Background: a drone's gimbal rolls about a horizontal shaft. The saddle links that shaft to the cross tube from which the payload hangs.

From the roll axis, with y up:
- Shaft flange, 25 mm across, at the back: 8 mm pilot, 3 mm long, and four M3 threads on an 18 mm circle, at 45° to x and y, entered by M3 × 8 screws from the front.
- The 25 mm cross tube lies in front at y = 16, its axis 15 mm from the saddle's face. Four collars hold it at x = ±22 and ±31, each by two M3 × 35 bolts, 16 mm above and below the tube's axis. The collars are 30 mm deep.
- The tube must slide sideways for balance.
- Behind lie fixed bolt heads, 5 mm from the saddle's back. The bolts must pass them.
- A fixed post in an 8 mm rubber sleeve stands at (0, 20) and must stop the roll at 37° each way.
- Worst load: 214 N, 120 mm in front, in a hard landing.

30 a year.

One flat plate can do all of this if its own edges serve as the stop. A notch opens upward round the fixed post. At 37° the post has moved 20 × sin 37° = 12 mm sideways in the saddle, and its sleeve adds 4 mm, so the notch is 16 mm wide on each side.

Nuts behind would need M3 × 40 bolts, whose tips would stand out 6 mm and foul the fixed bolt heads. The collar bolts therefore screw into the saddle itself. Of their 35 mm, 30 pass the collar, 4 fill the plate's thread and 1 stands out, which leaves 4 mm to the heads. Slackening them frees the tube to slide.

The landing load makes 214 N × 120 mm = 26 N m. The upper bolts, 32 mm above the lower ones, pull with 800 N on the two horns beside the notch. At its foot these are 20 mm wide and see about 160 MPa, against 276 for 6061-T6. The tightest spot is beside the flange, below the notch: there the plate is 21.6 mm high, and each side twists it with 13 N m. That makes about 125 MPa in shear, against 276 / √3 = 159. So 4 mm is enough, with a quarter in hand. It is milled from plate, with the pilot hole reamed.

The part in CadQuery (millimetres):

```python
"""Saddle."""

import math
import cadquery as cq

CLAMP_SPAN = 32
METAL = 4
EDGE = CLAMP_SPAN / 2 + 5.5  # tube axis to the edge of a clamp plate
HOLE = 3.2
SHAFT_D = 8
FLANGE_PCD = 18
BUFFER_D = 8
ROLL_Z = 92
ROLL_RANGE, ROLL_STOP_R = (-37, 37), 20
YOKE_Z = 108
YOKE_RISE = YOKE_Z - ROLL_Z
SADDLE_CLAMPS = (-31, -22, 22, 31)  # the cross tube slides in them to balance roll


def bolts(stations, about=(0, 0)):
    """Bolt holes of the clamps on a tube."""
    return [(about[0] + s, about[1] + side * CLAMP_SPAN / 2) for s in stations for side in (-1, 1)]


def make_saddle():
    """The sides of its notch meet the roll stop."""
    x, notch = SADDLE_CLAMPS[-1] + 5.5, ROLL_STOP_R * math.sin(math.radians(ROLL_RANGE[1])) + BUFFER_D / 2
    half = [(x, YOKE_RISE - EDGE), (x, YOKE_RISE + EDGE), (notch, YOKE_RISE + EDGE), (notch, 10.5)]
    plate = (
        cq.Workplane("XY")
        .polyline([(0, -14), *half, *[(-a, b) for a, b in half[::-1]]])
        .close()
        .extrude(METAL)
    )
    plate = plate.edges("|Z").edges("<Y").fillet(20)
    notch_floor = cq.selectors.BoxSelector((-notch - 1, 10, -1), (notch + 1, 11, METAL + 1))
    plate = plate.edges("|Z").edges(notch_floor).fillet(4)
    plate = plate.edges("|Z").edges(">Y or >X or <X").fillet(5)
    return (
        plate.faces(">Z")
        .workplane(origin=(0, 0, 0))
        .polarArray(FLANGE_PCD / 2, 45, 360, 4)
        .circle(HOLE / 2)
        .pushPoints(bolts(SADDLE_CLAMPS, (0, YOKE_RISE)))
        .circle(3 / 2)
        .pushPoints([(0, 0)])
        .circle(SHAFT_D / 2)
        .cutThruAll()
    )


result = make_saddle()
```
